- Each stator slot holds the sides of two coils of different phases, 400 V apart. This piece parts them, closes the slot toward the rotor and covers the joint in the slot's lining.
- Radii from the shaft's axis, along the slot's middle: the mouth is 4.2 wide at 48.5 and widens to 5.4 at 50.6, between straight shoes. The lined floor is at 71.6, and falls away toward the bore by 17° to each side.
- The joint in the lining is a 0.4 gap along the middle of the floor.
- Between the finished coils a lane of 3.5 mm stays free at the narrowest.
- The stack is 70 long; the coils' ends stand up to 11 mm beyond it.
- It is pushed in from one end after winding, then varnished. About 110 °C; 144,000 a year.

One moulding in PBT-GF30 does all three jobs. It has the same section from end to end, so it slides in along the slot. The glass filling keeps a long, thin blade stiff enough to push.

The head lies between the shoes from radius 49.2 to 50.4. It widens from 4.5 to 5.2 with 0.05 of play a side, so it can't drop through the 4.2 mouth into the air gap. It also stays 0.7 back from the bore.

The blade is 1.2 thick and leaves over 1.1 mm to each coil at the narrowest place. Its foot is 4.4 wide and laps 2 mm over each side of the lining's joint. It slopes by 13° against the floor's 17°, so its edges touch the film first, by 0.08, which the head's play takes up.

A length of 90 takes the wall between the phases 10 mm past each end of the stack, along nearly all of the end turns.

The part in build123d (millimetres):

```python
"""Slot wedge. Its head is dovetailed between two shoes, and its foot laps over the joint of the two liners; it lies flat, with x along the slot and the motor's axis at y = 0."""

import math
from build123d import *

TEETH = 12
TOOTH_W = 14
TOOTH_ROOT = 69
SHOE_W = 21
YOKE_LEAN = 2
LINER_T = 0.25
WEDGE_L, WEDGE_FROM, WEDGE_T, WEDGE_FOOT, WEDGE_PLAY = 90, 49.2, 1.2, 4.4, 0.05  # shuts the slot's mouth, and parts its two phases from end to end


def tan(degrees):
    return math.tan(math.radians(degrees))


def outline(points, plane=Plane.XZ):
    """A closed sketch through points, rounded where a point has a radius."""
    with BuildSketch(plane) as sketch:
        Polygon(*[p[:2] for p in points], align=None)
        for p in points:
            if len(p) > 2:
                fillet(sketch.vertices().sort_by_distance((*p[:2], 0))[0], p[2])
    return sketch.sketch


YOKE_R = (TOOTH_ROOT - TOOTH_W / 2 * tan(YOKE_LEAN)) / (math.cos(math.pi / TEETH) - math.sin(math.pi / TEETH) * tan(YOKE_LEAN))
WEDGE_TO = YOKE_R - LINER_T - 2 * WEDGE_PLAY

head = [(-r, (r * math.sin(math.pi / TEETH) - SHOE_W / 2 - WEDGE_PLAY) / math.cos(math.pi / TEETH)) for r in (WEDGE_FROM, WEDGE_FROM + WEDGE_T)]
toe = WEDGE_TO - WEDGE_FOOT / 2 * tan(180 / TEETH - YOKE_LEAN)
side = [*head, (head[1][0], WEDGE_T / 2, 0.3), (WEDGE_T - toe, WEDGE_T / 2, 0.3), (WEDGE_T * 0.75 - toe, WEDGE_FOOT / 2), (-toe, WEDGE_FOOT / 2)]
with BuildPart() as wedge:
    extrude(outline([*side, (-WEDGE_TO, 0), *[(y, -z, *r) for y, z, *r in side[::-1]]], Plane.YZ), amount=WEDGE_L / 2, both=True)

result = wedge.part
```
